A vacuum furnace is heated by six eight-sided rings, built up from segments that carry the current and glow. This segment runs from one connector to the next, a quarter turn away, over two sides of the ring and the corner between them. 18 per furnace, 216 a year.

- The connectors sit outside the ring. Their seats are 95 mm wide and lie 587 from the furnace's axis, square to each side.
- Each seat begins 157 from the middle of its side and runs toward the corner at the connector. It has an M12 thread 185 from the middle, for a graphite screw put in from inside.
- The load's space reaches out to 574, square to a side.
- At 770 A the segment should give close to 6 kW between its screws.
- It works at up to 1400 °C, in vacuum and nitrogen, and carries only its own weight.

The segment is a resistor that must hold its shape at 1400 °C, so it is graphite. The current's path between the screws is 2 × 424 = 848 mm. With a section of 95 × 10 and 11 µΩ·m that makes 9.8 mΩ, or 5.8 kW at 770 A. The 10 mm thickness puts the inner face at 577, 3 mm outside the load's space.

Both sides are one piece, because a joint at the middle corner would add screws and contact resistance. The bent shape is routed dry, on edge, from a slab, so one outline gives both sides and the corner. A radius of 12 inside the corner avoids a notch in a brittle material.

Each end runs 32 past its hole, which gives 60 mm of contact on the connector. The holes are 13 for M12 screws, so small errors in the connectors' places don't strain the graphite.

Its 1.6 kg, lying flat over 784 mm, bend it with only 1 MPa.

The model, in build123d:

```python
"""Heater segment.

The origin is the inside corner before rounding, 624.5 from the furnace's axis; x runs along that axis, and z points away from it.
"""

import math
from build123d import *

RING_W = 95
RING_T = 10
RING_APOTHEM = 577
ADD = Mode.ADD
CUT = Mode.SUBTRACT


def cos(degrees):
    return math.cos(math.radians(degrees))


def outline(points):
    """A sketch through (u, v) or (u, v, corner radius)."""
    with BuildSketch() as sketch:
        Polygon(*[p[:2] for p in points], align=None)
        for u, v, radius in (p for p in points if len(p) == 3 and p[2]):
            fillet(sketch.vertices().sort_by_distance((u, v, 0))[0], radius)
    return sketch.sketch


def plate(shape, w0, w1, on=Plane.XY, mode=ADD):
    """Extrudes an outline or a sketch from w0 to w1 along the plane's normal."""
    plane = (Plane(on) if isinstance(on, Location) else on).offset(w0)
    extrude(plane * (outline(shape) if isinstance(shape, list) else shape), w1 - w0, dir=plane.z_dir, mode=mode)


def rod(d, z0, z1, places=Pos(), mode=ADD):
    with Locations(*[place * Pos(0, 0, (z0 + z1) / 2) for place in (places if isinstance(places, list) else [places])]):
        Cylinder(d / 2, abs(z1 - z0), mode=mode)


def drill(d, z0, z1, places=Pos()):
    rod(d, z0, z1, places, CUT)


SEGMENT_HALF = 217
SEGMENT_EYE = 185
RING_R = RING_APOTHEM / cos(22.5)


def segment_eyes(eye):
    """The screw holes in a segment's two legs."""
    return [side * Pos(0, y, 0) for side, y in zip(SEGMENT_SIDES, (-SEGMENT_EYE, eye))]


SEGMENT_SIDES = [Pos(0, 0, -RING_R) * Rot(turn, 0, 0) * Pos(0, 0, RING_APOTHEM) for turn in (22.5, -22.5)]
end = SEGMENT_HALF
eye = SEGMENT_EYE

near, far = ([tuple((side * Pos(0, y, z)).position)[1:] for z in (0, RING_T)] for side, y in zip(SEGMENT_SIDES, (-SEGMENT_HALF, end)))
with BuildPart() as piece:
    plate([near[0], (0, 0, 12), *far, (0, RING_T / cos(22.5)), near[1]], -RING_W / 2, RING_W / 2, Plane.YZ)
    drill(13, -1, RING_T + 1, segment_eyes(eye))

result = piece.part
```
